- Encloses a gel tray during casting and closes the tray's open ends closely enough for agarose to set in the gap.
- Stands on a base with a raised pad, 250.6 × 258.6 mm and 1 mm high. Datum: top of the pad. Around it runs a flat border 7 mm wide, on which the walls stand.
- The tray is 250 × 257 mm and is lowered in by hand.
- Two tray lips overhang the 258.6 mm width on both sides, undersides 21 mm above the datum. The tray must rest on the pad, never on the walls.
- Gel surface: 9 mm above the datum. Leaked agarose must stay in the box.
- 55 °C at pouring; washed in water and detergent.
- 1,200 a year, for all sides of 300 boxes.

A single size can serve all four sides. Two walls stand along the pad's 258.6 mm edges. The other two stand along its 250.6 mm edges and also cover the ends of the first pair: 250.6 + 2 × 4 = 258.6 mm. So every wall is 258.6 mm long if the sheet is 4 mm, and nothing can be mixed up when cementing.

The height is 21 mm. One millimetre of it stands beside the pad, so the top is 20 mm above the pad. That is 11 mm over the gel and 1 mm under the tray's lips, so the tray always sits on the pad.

The material is cast acrylic, routed to size. The top inner edge has a 1 mm chamfer, which leads the tray into a box with only 0.3 mm of play at each end.

CAD program (CadQuery, mm):

```python
"""Box wall. Y points up; the wall stands on y = 0, 1 mm below the datum, and its inner face is at z = 0."""

import cadquery as cq

THIN = 4
GEL_L = 250
SEAL_GAP = 0.3  # room for the warm tray; agarose chills and seals here, and the box is tight
ENTRY = 1
BOX_W = GEL_L + 2 * (SEAL_GAP + THIN)
BOX_WALL_H = 21

wall = (
    cq.Workplane("XY")
    .box(BOX_W, BOX_WALL_H, THIN, centered=(True, False, False))
    .faces(">Y")
    .edges("<Z")
    .chamfer(ENTRY)
)

result = wall
```
